Job: the outer frame that holds a camera window and two lamp lenses on the nose of a field robot, and shades the window. Sun higher than 70° must not reach the pane. 40 a year.

Datum: centre of the window, on the frame's back.

- Behind it: a flat metal wall with 4.5 mm holes for M4 screws, in two rows of seven, 29 mm apart, 22.5 mm above and below centre. A foam gasket, 3 mm thick, lies between and must be squeezed to 2 mm, no more.
- Window pane: 112 × 32 × 3 mm, corners 3 mm; the camera needs 106 × 26 clear. The pane goes in from behind.
- Lamp lenses: chevrons, 24 wide and 32 high, 3 mm thick, centred 72 mm each side, pointing outward. They go in from the front.
- The flat wall is 247 mm wide and 107 mm high.

Leaves brush past it; rain and sun all season.

Window seat, lens pockets and sunshade in one piece would need a costly mould. For 40 a year I print it in nylon powder and dye it, which leaves the shape free.

The base is 190 × 64 mm and 8 mm thick. From behind, a 3 mm deep rebate takes the pane with 0.3 mm of play all round, and 5 mm of frame stays in front of it. The lenses drop into 3 mm pockets from the front and rest on a ledge.

Screws alone would crush the foam unevenly. So each hole has a 7.5 mm collar on the back, 2 mm high, which meets the wall and stops the squeeze at a third.

The shade is a 3.5 mm rim along the top, 23 mm out from the back, running down into sloping cheeks. Its underside is 41.5 mm above the window's lower edge and reaches 20 mm past the pane. Sun above 65° therefore misses the pane.

CAD program (build123d, mm):

```python
"""Front bezel."""

from build123d import *

CLEAR = {3: 3.4, 4: 4.5, 5: 5.5, 6: 6.6, 8: 9}
BEZEL_SIZE = (190, 64)
BEZEL_R = 10
BEZEL_T = 8
GASKET_GAP = 2
COLLAR_D = 7.5
VISOR_T, VISOR_OUT, VISOR_ROOT = 3.5, 23, 12
BEZEL_SCREWS = [(29 * k, y) for y in (-22.5, 22.5) for k in range(-3, 4)]
WINDOW, PANE_LAP, PANE_T, PANE_PLAY = (106, 26), 3, 3, 0.3
LAMP_X = 72
CHEVRON = [(12, 0), (-2, 16), (-12, 16), (0, 0), (-12, -16), (-2, -16)]
CUT = Mode.SUBTRACT


def at_z(z):
    return Plane.XY.offset(z)


def rod(d, start, end, mode=Mode.ADD):
    """A round bar between two points, or between two heights on the z axis."""
    a, b = (Vector(p) if isinstance(p, (tuple, Vector)) else Vector(0, 0, p) for p in (start, end))
    with Locations(Plane((a + b) / 2, z_dir=b - a).location):
        Cylinder(d / 2, (b - a).length, mode=mode)


def block(size, z0, z1, radius=0, at=(0, 0), mode=Mode.ADD):
    """An upright block with rounded corners."""
    with BuildSketch(at_z(z0)) as plan:
        with Locations(at):
            RectangleRounded(*size[:2], radius) if radius else Rectangle(*size[:2])
    extrude(plan.sketch, amount=z1 - z0, mode=mode)


def holes(d, points, plane, depth):
    """Holes at points of a plane, to that depth on both sides of it."""
    with BuildSketch(plane) as circles:
        with Locations(*points):
            Circle(d / 2)
    extrude(circles.sketch, amount=depth, both=True, mode=CUT)


def grown(size, margin):
    return size[0] + 2 * margin, size[1] + 2 * margin


def chevron(inset=0):
    with BuildSketch() as shape:
        Polygon(*CHEVRON, align=None)
        if inset:
            offset(amount=-inset, kind=Kind.INTERSECTION)
        fillet(shape.vertices(), 1)
    return shape.sketch


def collars(points):
    """Posts on a bezel's back, through its gasket: the screws clamp on them.."""
    for x, y in points:
        rod(COLLAR_D, (x, y, -GASKET_GAP), (x, y, 0))


LAMP_SEATS = [Location((LAMP_X, 0, 0)), Location((-LAMP_X, 0, 0), 180)]

with BuildPart() as bezel:
    block(BEZEL_SIZE, 0, VISOR_OUT, BEZEL_R)
    block(grown(BEZEL_SIZE, -VISOR_T), BEZEL_T, VISOR_OUT, BEZEL_R - VISOR_T, mode=CUT)
    with BuildSketch(Plane.YZ):  # only the top of the rim stays, as a visor
        top = BEZEL_SIZE[1] / 2
        Polygon((-top, BEZEL_T), (VISOR_ROOT, BEZEL_T), (top - VISOR_T - 1, VISOR_OUT), (-top, VISOR_OUT), align=None)
    extrude(amount=BEZEL_SIZE[0], both=True, mode=CUT)
    block(WINDOW, 0, BEZEL_T, 3, mode=CUT)
    block(grown(WINDOW, PANE_LAP + PANE_PLAY), 0, PANE_T, 3, mode=CUT)
    for z, inset in ((0, 1.2), (BEZEL_T - PANE_T, -0.2)):
        with BuildSketch(at_z(z)):
            with Locations(*LAMP_SEATS):
                add(chevron(inset))
        extrude(amount=BEZEL_T - z, mode=CUT)
    collars(BEZEL_SCREWS)
    holes(CLEAR[4], BEZEL_SCREWS, Plane.XY, BEZEL_T)

result = bezel.part
```
